In a handheld sander the motor's front ball bearing, 26 mm outside and 8 mm wide, sits in a bore of the gear case, and this part keeps it there. Take the bearing's rear face as zero and count rearward. The boss round the bearing ends at zero and is 33.3 mm across there. The case's rim, 72 mm wide, has a notch in each flank with its floor at zero, 25.5 mm high and opening by 8 degrees a side; the motor housing's front face closes both at 6 mm. A 60 mm fan spins from 4 mm onward, on an 11.5 mm shaft. Gear thrust pushes the bearing into its bore, so only knocks on the 0.6 kg armature, about 60 N, pull the other way. Cooling air carries metal dust. 4,000 are needed each year.

The housing already closes the two notches, so a bar across the case can be trapped there without screws. It is moulded in PA6-GF30.

The tabs at its ends are 6 mm thick and fill the notches, with 0.15 mm of play at each side and the same 8 degree taper. Between them the bar is only 3 mm thick, which leaves 1 mm in front of the fan.

In the middle it widens to a ring of about 36 mm with a 21 mm hole. The ring bears on the bearing's outer race and clears the inner one and the shaft. Two lips, 2.5 mm deep, straddle the boss with about 0.2 mm of play and centre the ring.

With 60 N on a 65 mm span, the section beside the hole sees about 45 MPa at most. Conditioned glass-filled nylon stands roughly 110 MPa, which is enough for a rare knock.

The model, in build123d:

```python
"""Bearing retainer. The motor's axis is the x axis and runs rearward; the bearing's rear face, zero in the brief, is at x = 50."""

import math
from build123d import *

RIM = (36, 39, 22, 25, 10)  # half width, half height, corner centre y and z, corner radius
CASE_X = 56
TAB_HALF = 14
B629 = (9, 26, 8)
FRONT_BEARING_X = 42
RETAINER_X = FRONT_BEARING_X + B629[2]
CUT, KEEP = Mode.SUBTRACT, Mode.INTERSECT
X = Vector(1, 0, 0)
Z = Vector(0, 0, 1)
SIDES = (-1, 1)


def polar(radius, angle):
    return Vector(radius, 0).rotate(Axis.Z, angle)


def across(x):
    return Plane.YZ.offset(x)


def contour(arcs, inset=0):
    """A face bounded counter-clockwise by arcs (x, y, radius; negative if hollow) or corners (x, y) and their tangents."""
    arcs = [(Vector(a[0], a[1]), a[2] - inset if len(a) > 2 else 0) for a in arcs]
    normals = []
    for (p, r), (q, s) in zip(arcs, arcs[1:] + arcs[:1]):
        normals.append(math.degrees(math.atan2((q - p).Y, (q - p).X) - math.acos((r - s) / (q - p).length)))
    edges = []
    for k, ((p, r), (q, s)) in enumerate(zip(arcs, arcs[1:] + arcs[:1])):
        before, after = normals[k - 1], normals[k]
        if r:
            turn = (after - before) % (360 if r > 0 else -360)
            edges.append(Edge.make_three_point_arc(*[p + polar(r, before + turn * t) for t in (0, 0.5, 1)]))
        edges.append(Edge.make_line(p + polar(r, after), q + polar(s, after)))
    return Face(Wire(edges))


def oblong(x0, x1, y0, y1, r=0):
    (x0, x1), (y0, y1) = sorted((x0, x1)), sorted((y0, y1))
    corners = [(x0 + r, y0 + r), (x1 - r, y0 + r), (x1 - r, y1 - r), (x0 + r, y1 - r)]
    return contour([(*c, r) if r else c for c in corners])


def prism(plane, face, height, draft=0, both=False):
    """The face extruded from the plane, narrowing by the draft angle."""
    solid = Solid.extrude(face, Z * abs(height))
    if draft:
        solid = solid.draft(solid.faces().sort_by(Axis.Z)[1:-1], Plane.XY, draft)
    if both:
        solid = solid.fuse(solid.mirror(Plane.XY))
    elif height < 0:
        solid = solid.mirror(Plane.XY)
    return plane * solid


def peg(at, way, d, length, draft=0):
    """A round boss or pin of diameter d at its root."""
    plane = Plane(origin=at, z_dir=way)
    if draft:
        return Solid.make_cone(d / 2, d / 2 - length * math.tan(math.radians(draft)), length, plane)
    return Solid.make_cylinder(d / 2, length, plane)


def section(shape, inset=0):
    """The body's cross-section: four round corners joined by crowned sides."""
    w, h, y, z, r = shape
    flank = (z * z / (w - y - r) + w - y + r) / 2
    top = (y * y / (h - z - r) + h - z + r) / 2
    a, b = math.degrees(math.asin(z / (flank - r))), math.degrees(math.acos(y / (top - r)))
    p, m, q = [Vector(y, z) + polar(r - inset, angle) for angle in (a, (a + b) / 2, b)]
    with BuildSketch() as sketch:
        with BuildLine():
            for s in SIDES:
                ThreePointArc((s * p.X, -p.Y), (s * (w - inset), 0), (s * p.X, p.Y))
                ThreePointArc((-q.X, s * q.Y), (0, s * (h - inset)), (q.X, s * q.Y))
                for t in SIDES:
                    ThreePointArc(*[(s * v.X, t * v.Y) for v in (p, m, q)])
        make_face()
    return sketch.face()


def shell(*rows):
    """A body along x through rows of (x or plane, section, inset)."""
    return Solid.make_loft([(x if isinstance(x, Plane) else across(x)) * section(shape, inset).outer_wire() for x, shape, inset in rows], ruled=True)


def tab_notches(play=0):
    return prism(across(CASE_X + 3), oblong(-42, 42, play - TAB_HALF, TAB_HALF - play), RETAINER_X - CASE_X - 3, 8)


with BuildPart() as retainer:
    add(shell((RETAINER_X, RIM, 0.3), (CASE_X, RIM, 0.1)))
    add(tab_notches(0.15), mode=KEEP)
    add(peg((RETAINER_X + 3, 0, 0), -X, 36, 3, 8))  # ring behind the bearing
    add([prism(across(CASE_X), oblong(-32.5, 32.5, -20, 20), -3, 3), peg((RETAINER_X, 0, 0), X, 21, 6)], mode=CUT)
    add([prism(across(RETAINER_X), oblong(s * 16.8, s * 18.8, -8, 8), -2.5, 3) for s in SIDES])  # centre it on the bearing boss

result = retainer.part
```
